In a chiller's condenser, propane runs to and fro through a block of aluminium fins between two steel end plates whose outer faces are 132.6 mm apart, and ten of these parts, 20,000 a year, form the runs. Each fills a front and a rear hole at the same height, 7 mm wide and 25 mm apart, touches the fins' collars all along to pass on its share of 600 W, leads the propane round beyond the right plate, where the cover is 42 mm away and a 13 mm hose runs between the second and third bends from below, 2.6 mm from each, and offers two open ends beyond the left plate, to which 6 mm copper tubes are brazed with a lap of 7 mm. The circuit works at up to 21 bar and must hold three times that.

Two runs made from one bent tube need no joint on the right, which saves 20 brazed ends in each condenser, and every joint is a place where propane can leak. Soft copper suits the bender, the torch and the fins: once laced in, the tube is expanded from inside until it grips the collars.

The tube is bought and bent as 6.8 x 0.4 mm, and drawn so. At 7 mm it couldn't be laced through the 7 mm holes of two plates and 66 fins; 6.8 mm leaves 0.1 mm all round. The expander, which then widens the runs to 7 mm, goes in at the open ends and widens them too, to a 6.2 mm bore that takes a 6 mm tube with 0.1 mm all round for the brazing alloy. The ends stand 9.7 mm out of the left plate when laced in. Widening the tube by 3% takes about half as much off the runs' 144 mm, or 2.2 mm, which leaves 7.5 mm, so the 7 mm lap stays clear of the plate.

The holes' spacing sets the bend's radius at 12.5 mm, or 1.8 diameters. It starts 1.8 mm outside the right plate, so only straight tube lies in the holes. On the outside of the bend the wall thins to about 0.4 x 12.5 / 15.9 = 0.31 mm. The expander doesn't reach the bend, whose bore stays at 6 mm. At 63 bar it sees 6.3 x 6 / (2 x 0.31) = 61 MPa; soft copper breaks at about 200.

The model, in build123d:

```python
"""Hairpin, drawn as bent, before it is laced in and expanded. The origin is midway between the end plates and between the two runs; X points right and Z to the chiller's front."""

from build123d import *

CUT = Mode.SUBTRACT
HAIRPIN_TUBE = (6.8, 0.4)  # passes the 7 mm holes; its runs are then expanded to fill them
FIN_T = 0.2
FIN_PITCH = 2
FIN_COUNT = 66
TUBE_PITCH = 25
FIN_X = ((FIN_COUNT - 1) * FIN_PITCH + FIN_T) / 2
TUBE_END_X = -76


def tube(path, d, wall):
    with BuildPart() as piece:
        with BuildSketch(Plane(path @ 0, z_dir=path % 0)):
            Circle(d / 2)
            Circle(d / 2 - wall, mode=CUT)
        sweep(path=path, is_frenet=True)
    return piece.part


def u_path(end, turn):
    """The tube's middle line: two runs from x = end to x = turn, joined there by a half circle."""
    half = TUBE_PITCH / 2
    with BuildLine() as line:
        Line((end, 0, -half), (turn, 0, -half))
        TangentArc((turn, 0, -half), (turn, 0, half), tangent=(turn - end, 0, 0))
        Line((turn, 0, half), (end, 0, half))
    return line.wire()


HAIRPIN = u_path(TUBE_END_X, FIN_X + 3)

result = tube(HAIRPIN, *HAIRPIN_TUBE)
```
